- Turns the focus pinion's rotation into the rise of a microscope's stage.
- Datum: the flat back of the focus slide, which carries the rack, and the height of the pinion's axis at mid-travel.
- Pinion: steel, 24 teeth, module 0.5, 20°, 10 mm wide. Its axis lies 19.5 mm behind the slide's back.
- Travel: 10 mm up and 10 mm down from the middle.
- The rack passes through a fixed slot 9 mm wide, which runs from 33 mm below the pinion's axis to 29 mm above it.
- Two countersunk M3 screws come through the slide on the slot's middle line, 13 mm below and 9 mm above the pinion's axis at mid-travel. They stand 3.8 mm out of the slide's back.
- Stage and hand weigh on the teeth with 25 N, always downward.
- Worst case: a coarse knob forced at its stop puts about 750 N mm (estimate) on the pinion, which is 750 / 6 = 125 N at the rack.
- Indoors, 5 to 40 °C, lightly greased, ten years of school use.
- Make 20,000 a year.

A plain bar does this job: sawn to length, toothed on one edge and drilled. Brass cuts cleanly and runs well against a steel pinion.

The bar is 14 mm deep, which brings module 0.5 teeth from the slide's back to the pinion. It is 8 mm wide, leaving 0.5 mm each side in the 9 mm slot.

Its 32 mm length is toothed throughout. The pinion uses 20 mm of that, and 4 mm at one end and 8 mm at the other keep the mesh complete at the stops.

Forced at the stop, one tooth loaded at its tip sees 125 x 1.12 / (8 x 1.19² / 6) = 74 MPa, well below the yield of drawn brass.

The teeth are cut with 0.05 mm of backlash. The stage's weight holds them on one flank, so it isn't felt in focusing. Two M3 holes, 22 mm apart in the front edge, take screws through the slide, so no screw head stands in the way of the teeth.

The model, in CadQuery:

```python
"""Focus rack, drawn where it sits in the microscope at mid-travel.

z is up and x points forward, from the pinion to the slide. The slide's back is at x = -68.49,
the pinion's axis at x = -88, z = 112, and the slot's middle at y = 0.
"""

from math import pi, radians, tan
import cadquery as cq


def tand(angle):
    return tan(radians(angle))


BACKLASH = 0.05
FILM = 0.01
ARM_FRONT = -60.5
FOCUS_VEE = (15, 8, 60)
RACK_Z = (94, 126)
RACK_SCREWS = (99, 121)
FOCUS_X = -88
FOCUS_Z = 112
MODULE, FOCUS_TEETH = 0.5, 24  # 37.7 mm a coarse turn
UP = (0, 0, 1)
LEFT = (0, -1, 0)
COARSE_PITCH = {1.6: 0.35, 2: 0.4, 2.5: 0.45, 3: 0.5, 4: 0.7, 5: 0.8}


def tapped(m, at, tap_depth):
    """A tapped hole running aft; depth runs to the drill's point."""
    d = round(m - COARSE_PITCH[m], 2)
    depth = round(tap_depth + 2 * COARSE_PITCH[m] + 0.3 * m, 1)
    profile = [
        (1, 0),
        (1, m / 2),
        (-tap_depth, m / 2),
        (-tap_depth, d / 2),
        (-(depth - 0.3 * d), d / 2),
        (-depth, 0),
    ]
    return cq.Workplane("XY", origin=at).polyline(profile).close().revolve(360, (0, 0, 0), (1, 0, 0))


def rack_gaps(count, on, backlash=BACKLASH):
    """The gaps of a rack along the plane's x; the pitch line runs through its origin and the teeth point to its y."""
    top, bottom = MODULE + 0.1, -1.25 * MODULE
    half = lambda height: MODULE * pi / 4 + backlash / 2 + height * tand(20)
    gaps = cq.Workplane(on)
    for k in range(-count, count + 1):
        u = k * MODULE * pi
        gaps = gaps.polyline([
            (u - half(top), top),
            (u - half(bottom), bottom),
            (u + half(bottom), bottom),
            (u + half(top), top),
        ]).close()
    return gaps.extrude(6, both=True)


SLIDE_BACK = ARM_FRONT - FOCUS_VEE[1] + FILM
FOCUS_PITCH_X = FOCUS_X + MODULE * FOCUS_TEETH / 2

rack = (
    cq.Workplane("XY", origin=(SLIDE_BACK - 14, -4, RACK_Z[0]))
    .box(14, 8, RACK_Z[1] - RACK_Z[0], centered=False)
    .cut(rack_gaps(12, cq.Plane(origin=(FOCUS_PITCH_X, 0, FOCUS_Z), xDir=UP, normal=LEFT)))
)
for z in RACK_SCREWS:
    rack = rack.cut(tapped(3, (SLIDE_BACK, 0, z), 7))

result = rack
```
